In our incubator shaker a bearing plate moves on a circle of 12.7 mm radius, at up to 400 rpm. Design the tray on it that receives the flask platform, which slides in from the front.

Datum: middle of the platform's underside, platform home.

- **Platform:** 760 wide, 460 deep, 8 mm thick. Handles guide it, outer faces at ±383.5 mm.
- **Bearing plate, below:** M5 threads at (forward, sideways) 129, ±45; 43.5, ±94.4; −34.5, ±49.4.
- **Rear:** six hold-down tabs and two centring wedges get welded on, backs 234 and 230.5 mm behind.
- **Latches:** two hooks pull forward with 200 N each, 204 mm ahead, 32 mm down, at ±255 to ±267.
- **Pins:** four, 6 mm, pointing back, 32 mm down at ±188 and ±238, full diameter from 203 to 210 mm ahead. Hold them sideways to 0.3 mm each way.
- **Room:** 245 mm behind, 410 mm sideways, with the 12.7 mm swing already taken off.

Wiped with ethanol, 60 °C. 400 a year.

Everything in this tray is swung by the drive, so I make it of 4 mm aluminium 5052-H32. It weighs about 4.4 kg; in steel it would be nearly 13. It is laser-cut, bent and powder-coated.

The floor has walls 30 mm high at the sides and the back, and none in front, where the platform comes in. The side walls stand 769 mm apart inside, 1 mm clear of each handle. The back wall's inner face, 234.5 mm behind the middle, takes the tabs. The six screw holes are countersunk so that the platform slides over the heads.

In front, two tongues 108 mm wide bend down 50 mm. The latches hook behind them. Bending at the root is 200 × 32 / (108 × 4² / 6) = 22 MPa if the full width shares the load; the outer end, where the hook pulls, sees more.

Each tongue has two upright slots, 6.6 × 13 mm, for the 6 mm pins. Their upper ends lie 0.6 mm above the pins and stop the platform's front from lifting.

The model, in CadQuery:

```python
"""Sub-platform."""

import math
import cadquery as cq

SIDES = (-1, 1)
CLEAR = {2.9: 3.2, 3: 3.4, 3.5: 4, 4: 4.5, 4.2: 4.5, 4.8: 5.5, 5: 5.5, 6: 6.6, 8: 9, 12: 13.5}  # hole for each screw
SHAFT_CIRCLE = 110
DRIVE_X = -282
CAST_RADIUS, CAST_ANGLE = math.hypot(SHAFT_CIRCLE / 2 + 28, 45), math.atan2(45, SHAFT_CIRCLE / 2 + 28)
CAST_HOLES = [
    (CAST_RADIUS * math.cos(math.radians(a) + s * CAST_ANGLE), CAST_RADIUS * math.sin(math.radians(a) + s * CAST_ANGLE))
    for a in (0, 120, 240)
    for s in SIDES
]
PLATFORM, PLATFORM_X, TRAY_T, TRAY_H, TRAY_FRONT = (460, 760, 8), -328, 4, 30, 208
TRAY_HALF, TRAY_REAR = PLATFORM[1] / 2 + 4.5, -PLATFORM[0] / 2 - 4.5
TONGUE_Y, TONGUE_H, TONGUE_SLOT, SLOT_DROP = (159, 267), 50, (6.6, 13), 2.9  # once coated, the four slots take their pins together
LOCATOR_Y = [s * y for s in SIDES for y in (TONGUE_Y[0] + 29, TONGUE_Y[1] - 29)]
TRAY_SINK = 11.2
TRAY_SCREWS = [(DRIVE_X - PLATFORM_X + x, y) for x, y in CAST_HOLES]
LATCH_Z = -32


def folded(plane, wall, floor, tip, t):
    """Profile of a sheet bent once; wall and floor are the faces inside the bend, tip is the flange's end."""
    u, v = math.copysign(t, wall), math.copysign(t, tip)
    return (
        plane.moveTo(0, floor)
        .lineTo(wall - u, floor)
        .tangentArcPoint((wall, floor + v), relative=False)
        .lineTo(wall, tip)
        .lineTo(wall + u, tip)
        .lineTo(wall + u, floor + v)
        .tangentArcPoint((wall - u, floor - v), relative=False)
        .lineTo(0, floor - v)
        .close()
    )


t = TRAY_T
tray = folded(cq.Workplane("XZ"), TRAY_REAR, 0, TRAY_H, t).extrude(TRAY_HALF - t, both=True)
for s in SIDES:
    side = cq.Workplane("YZ", origin=(TRAY_REAR + t, 0, 0))
    tray = tray.union(folded(side, s * TRAY_HALF, 0, TRAY_H, t).extrude(TRAY_FRONT - TRAY_REAR - t))

for s in SIDES:
    y0, y1 = sorted(s * y for y in TONGUE_Y)
    relief = (
        cq.Workplane("XY")
        .box(3 * t, y1 - y0 + 2 * t, t, centered=False)
        .translate((TRAY_FRONT - 3 * t, y0 - t, -t))
    )
    tongue = folded(cq.Workplane("XZ", origin=(0, y1, 0)), TRAY_FRONT - t, -t, -TONGUE_H, t).extrude(y1 - y0)
    tray = tray.cut(relief).union(tongue)

# the pins lie under the slots' upper ends, which keep the platform down
slots = (
    cq.Workplane("YZ", origin=(TRAY_FRONT, 0, LATCH_Z - SLOT_DROP))
    .pushPoints([(y, 0) for y in LOCATOR_Y])
    .rect(*TONGUE_SLOT)
    .extrude(8, both=True)
    .edges("|X")
    .fillet(3)
)
tray = tray.cut(slots)

tray = tray.edges("|X").edges("<Z").fillet(8)
tray = tray.edges("|Y").edges(">Z").edges(">X").fillet(8)
tray = (
    tray.copyWorkplane(cq.Workplane("XY"))
    .pushPoints(TRAY_SCREWS)
    .cskHole(CLEAR[5], TRAY_SINK, 90)
)

result = tray
```
